- Job: carries one spray tank on the side of a helicopter's frame.
- Datum: the tank's floor, at the middle of its length.
- The tank is 250 mm long, 118 deep and 245 high, with 25 mm rounded edges. Its outlet, with an 18 mm collar, points down, 18 mm forward of the datum and 59 mm from the tank's back.
- Frame: four round pads of 10 mm with M4 screws, 95 mm each side of the datum, at heights of 35 and 203 mm.
- Two steel bands, 8 mm wide, go round tank and cradle, 46 mm each side of the datum. Two 3 mm rubber strips, 18 mm wide, lie behind the tank, 91 mm each side.
- Load: 6.7 kg with 6 litres of liquid, at 4 g on a hard landing.
- Farm chemicals and rain. 300 a year.

One bent angle does it: a back that is screwed to the four pads, and a shelf under the tank. It is laser-cut from 2 mm 5052, which bends well and stands the wet.

The shelf reaches out 93 mm. The tank's flat floor ends at 96, where its rounding starts, so the bands run smoothly from the shelf's edge up round the tank.

At 4 g the tank presses with 263 N, 62 mm out from the back. At the bend that gives 16,300 N mm on 208 x 2² / 6 = 139 mm³, or 117 MPa. The sheet yields at about 190. Beside the window in the back, only two strips of 23 mm are left; without the bands they would see 16,300 x 0.79 / 31 = 415 MPa and bend. So the bands must hold the tank tight to the back and take most of this moment, which has to be tested with a full tank.

A 72 x 55 mm window in the shelf lets the outlet through. A larger one in the back, 162 x 141 mm, saves mass; it stops short of the rubber strips, which need metal behind them.

The part in FreeCAD (millimetres):

```python
"""Tank cradle."""

import math

import FreeCAD as App
import Part
from FreeCAD import Vector

Y = Vector(0, 1, 0)
SIDES = (-1, 1)
CLEAR = {3: 3.4, 4: 4.5, 5: 5.5, 6: 6.6}  # clearance holes
CRADLE_X = 95
CRADLE_Z = (260, 428)
SHEET_T = 2
BEND_R = 2
TANK = (250, 118, 245)
TANK_R = 25
TANK_Z = 225
STRAP_X = 46


def window(x, y, z, radius):
    """A cutter through the sheet, its corners rounded across the thickness."""
    box = Part.makeBox(x[1] - x[0], y[1] - y[0], z[1] - z[0], Vector(x[0], y[0], z[0]))
    return box.makeFillet(radius, [e for e in box.Edges if abs(e.Length - SHEET_T) < 1e-6])


CRADLE_POINTS = [(s * CRADLE_X, z) for s in SIDES for z in CRADLE_Z]
CRADLE_L, CRADLE_SHELF, CRADLE_H = 2 * CRADLE_X + 18, TANK[1] - TANK_R, CRADLE_Z[1] + 12 - TANK_Z


def make_tank_cradle():
    """Origin at the inside of the bend; the shelf reaches out along y."""
    def point(y, z):
        return Vector(-CRADLE_L / 2, y, z)

    def bend(radius):
        """The ends and the middle of an arc about the bend's centre, from wall to shelf."""
        middle = BEND_R - radius * math.sqrt(0.5)
        return point(BEND_R - radius, BEND_R), point(middle, middle), point(BEND_R, BEND_R - radius)

    outer = bend(BEND_R + SHEET_T)
    inner = bend(BEND_R)
    shelf = [outer[2], point(CRADLE_SHELF, -SHEET_T), point(CRADLE_SHELF, 0), inner[2]]
    wall = [inner[0], point(0, CRADLE_H), point(-SHEET_T, CRADLE_H), outer[0]]
    edges = [Part.Arc(*outer).toShape()]
    edges += [Part.makeLine(a, b) for a, b in zip(shelf, shelf[1:])]
    edges.append(Part.Arc(*reversed(inner)).toShape())
    edges += [Part.makeLine(a, b) for a, b in zip(wall, wall[1:])]
    cradle = Part.Face(Part.Wire(edges)).extrude(Vector(CRADLE_L, 0, 0))

    cutters = [
        window((-CRADLE_X + 14, CRADLE_X - 14), (-SHEET_T, 0), (50, CRADLE_H - 24), 20),
        window((-STRAP_X + 10, STRAP_X - 10), (24, CRADLE_SHELF - 14), (-SHEET_T, 0), 10),
    ]
    for x, z in CRADLE_POINTS:
        cutters.append(Part.makeCylinder(CLEAR[4] / 2, SHEET_T, Vector(x, 0, z - TANK_Z), -Y))
    return cradle.cut(cutters)


result = make_tank_cradle()
Part.show(result)
```
